On the nose of a toy tricycle we want two dummy headlamps, and the same piece must hold the arm of a wind indicator.

Datum: middle of the cockpit's front face; x forward, y left, z up; mm.
- The cockpit's halves close from left and right round an opening 6.2 wide, z −3.6 to 5.4. It passes the front wall and a partition at x −5.0 to −3.6. Behind that, space is free to x −10 and up to z 7.2.
- Indicator arm: 4.4 hole at x 3.9, y 15.5, from z −0.2 to 3.4. Below z −0.2 the arm leaves room up to x 7.4.
- A cap with a 3.0 hole, 1.5 deep, sits on the arm at z 3.4.

The arm takes a 10 N knock downward, 20.4 ahead of its hole. The child fits it without glue. 60,000 a year.

Since the cockpit closes round it, the block needs no screw. A tongue of 6 × 8.8 mm passes the nose and the partition, and a hook on its top, up to z 6.8, catches behind the partition.

The knock bends the tongue with 10 × 24.3 = 243 N·mm. Hollow, with 1.2 mm walls, it has a section modulus near 60 mm³, so it sees about 4 MPa in bending. The side lug is harder pressed, for the arm twists it with about 200 N·mm. It is therefore 4.6 mm deep at the back and thins to 2.4 at the front. The arm's peg is harder pressed still: if it takes that moment alone, its 4.4 mm root, with a section modulus of 8.4 mm³, sees about 24 MPa, where ABS yields near 40. Test the peg's root first, and the lug with it.

ABS, injection moulded, with the lamps and the tongue hollowed from behind to keep the walls even. The lamps sit 5.8 mm to each side; the right one has a hood.

On the lug stand two pegs in line, 4.4 mm for the arm and 3 mm for its cap, both with crush ribs for a push by hand.

The model, in CadQuery:

```python
"""Lamp block. Its origin lies in the middle of the cockpit's front."""

import math
import cadquery as cq

WALL, RIB, WEB_T = 1.5, 1.3, 1.2
DRAFT, FINE_DRAFT, SHUT_DRAFT = 1.0, 0.6, 3.0  # lamps and bridge; tongue and crush ribs; hook
SLIP = 0.2
LEAD = 0.3
GRIP, GRIP_L, EASE = 0.02, 1.2, 0.06
CRUSH, CRUSH_R, CRUSH_L = 0.2, 0.3, 1.7  # interference over the ribs; a rib's radius and length
SMALL_PEG = 3.0
END_PLAY = 0.3
COCKPIT = cq.Vector(93.8, 0, 54.6)
HALF_L = 16.5
PARTITION = (11.5, 12.9)
LAMP_Y, LAMP_R, LAMP_L, HOOD_R, HOOD_L = 5.8, 4.3, 7.3, 5.8, 8.4
BRIDGE_HALF, BRIDGE_L = 5.3, 4.9
TONGUE_HALF, TONGUE_LOW, HOOK_HALF, HOOK_TOP = 3.0, -3.5, 2.8, 7.1  # the lamp block's tongue passes nose and partition, and hooks behind them
HOOK_AT = PARTITION[0] - SLIP / 2 - HALF_L
LUG = cq.Vector(114.2, 15.5, 53.0)
EYE_H = 5.0
CAP_H = 2.4
LUG_R, LUG_PIN, LUG_RISE, LUG_ROOT, LUG_TIP = 3.0, 4.4, 1.4, 4.6, 2.4  # it lies in a rebate under the arm's eye


def lean(height, degrees=DRAFT):
    return abs(height) * math.tan(math.radians(degrees))


def outline(*corners):
    """A sketch through (x, y) corners; a third number rounds that corner."""
    points = [c[:2] for c in corners]
    sketch = cq.Sketch().polygon(points + points[:1])
    for x, y, radius in (c for c in corners if len(c) > 2):
        sketch = sketch.vertices(cq.selectors.NearestToPointSelector((x, y, 0))).fillet(radius).reset()
    return sketch


def turned(*profile):
    """Revolves a closed profile of (radius, level) corners about Z."""
    return cq.Workplane("XZ").polyline(profile).close().revolve(360, (0, 0, 0), (0, 1, 0))


def tight_peg(d, length):
    """A peg that is pushed into a hole of d. It has a lead-in at its tip, and ribs which the hole flattens."""
    r = (d - EASE) / 2
    peg = turned((0, 0), (r, 0), (r, length - LEAD), (r - LEAD, length), (0, length))
    peg = peg.union(turned((0, 0), ((d + GRIP) / 2, 0), ((d + GRIP) / 2, GRIP_L), (d / 2 - EASE, GRIP_L + 0.15), (0, GRIP_L)))
    end = min(CRUSH_L, length - LEAD - 0.1)
    rib = turned((0, 0), (CRUSH_R, 0), (CRUSH_R - lean(end, FINE_DRAFT), end - 0.6), (0.15, end), (0, end))
    rib = rib.translate(((d + CRUSH) / 2 - CRUSH_R, 0, 0))
    for angle in (0, 90, 180, 270):
        peg = peg.union(rib.rotate((0, 0, 0), (0, 0, 1), angle))
    return peg


back, top_z = HOOK_AT - RIB, BRIDGE_HALF + lean(HOOK_AT, FINE_DRAFT)
lug = LUG - COCKPIT - cq.Vector(HALF_L, 0, 0)

# hooded lamp
block = cq.Workplane("YZ", origin=(0, -LAMP_Y, 0)).circle(HOOD_R).extrude(HOOD_L, taper=DRAFT)
block = block.cut(
    cq.Workplane("XZ", origin=(0, 1, 0))
    .placeSketch(outline((4.8, -7), (12, -7), (12, 7), (HOOD_L, 7), (HOOD_L, 3.2, 3), (5.6, -0.8, 3)))
    .extrude(15)
)
block = block.cut(
    cq.Workplane("ZY", origin=(HOOD_L, -LAMP_Y, 0)).circle(LAMP_R + 0.3).extrude(HOOD_L - 4.6, taper=DRAFT)
)
block = block.union(
    cq.Workplane("XY", origin=(0, -LAMP_Y, 0))
    .placeSketch(outline((4, 0), (6.5, 0), (6.5, 2.6, 3), (5.2, LAMP_R + 0.35), (4, LAMP_R + 0.4)))
    .revolve(360, (0, 0, 0), (1, 0, 0))
)

# plain lamp
block = block.union(
    cq.Workplane("XY", origin=(0, LAMP_Y, 0))
    .placeSketch(outline((0, 0), (LAMP_L, 0), (LAMP_L, LAMP_R - 0.05, 1.0), (0, LAMP_R + 0.1)))
    .revolve(360, (0, 0, 0), (1, 0, 0))
)

# bridge and tongue
block = block.union(
    cq.Workplane("YZ", origin=(0, (LAMP_Y + 1 - 3.5) / 2, 0))
    .placeSketch(cq.Sketch().rect(LAMP_Y + 1 + 3.5, 2 * BRIDGE_HALF).vertices().fillet(0.5))
    .extrude(BRIDGE_L, taper=DRAFT)
)
block = block.union(
    cq.Workplane("ZY", origin=(0, 0, (TONGUE_LOW + BRIDGE_HALF) / 2))
    .rect(BRIDGE_HALF - TONGUE_LOW, 2 * TONGUE_HALF)
    .extrude(-back, taper=FINE_DRAFT)
)

# hook
hook = (
    cq.Workplane("ZY", origin=(0, 0, (BRIDGE_HALF - 1 + HOOK_TOP) / 2))
    .rect(HOOK_TOP - BRIDGE_HALF + 1, 2 * HOOK_HALF)
    .extrude(-back, taper=SHUT_DRAFT)
)
hook = hook.cut(
    cq.Workplane("XZ")
    .polyline([(1, BRIDGE_HALF), (0, BRIDGE_HALF), (HOOK_AT, top_z), (HOOK_AT, HOOK_TOP + 1), (1, HOOK_TOP + 1)])
    .close()
    .extrude(LAMP_Y, both=True)
)
block = block.union(hook)

# lug with its pegs
top, front = lug.z + LUG_RISE, lug.x + LUG_R
arm = (
    cq.Workplane("XY", origin=(0, 0, top - LUG_ROOT))
    .placeSketch(outline((0, LAMP_Y), (front, LAMP_Y), (front, lug.y + LUG_R, LUG_R), (0, lug.y + LUG_R + 0.1)))
    .extrude(LUG_ROOT + 1)
)
arm = arm.intersect(
    cq.Workplane("XZ")
    .polyline([(0, top + 0.04), (front, top - 0.04), (front, top - LUG_TIP), (0, top - LUG_ROOT)])
    .close()
    .extrude(-20)
)
block = block.union(arm)
eye_top = lug.z + EYE_H - END_PLAY
block = block.union(tight_peg(LUG_PIN, eye_top - (top - 0.05)).translate((lug.x, lug.y, top - 0.05)))
block = block.union(tight_peg(SMALL_PEG, END_PLAY + CAP_H - 1).translate((lug.x, lug.y, eye_top)))

# hollows from behind
block = block.cut(cq.Workplane("YZ", origin=(0, -LAMP_Y - 0.6, 0)).circle(6.4 / 2).extrude(3.8, taper=DRAFT))
block = block.cut(cq.Workplane("YZ", origin=(0, LAMP_Y, 0)).circle(5.4 / 2).extrude(LAMP_L - WALL, taper=DRAFT))
block = block.cut(
    cq.Workplane("YZ", origin=(back, 0, (TONGUE_LOW + BRIDGE_HALF) / 2))
    .rect(2 * (TONGUE_HALF - WEB_T), BRIDGE_HALF - TONGUE_LOW - 2 * WEB_T)
    .extrude(BRIDGE_L - WALL - back, taper=FINE_DRAFT)
)

result = block
```
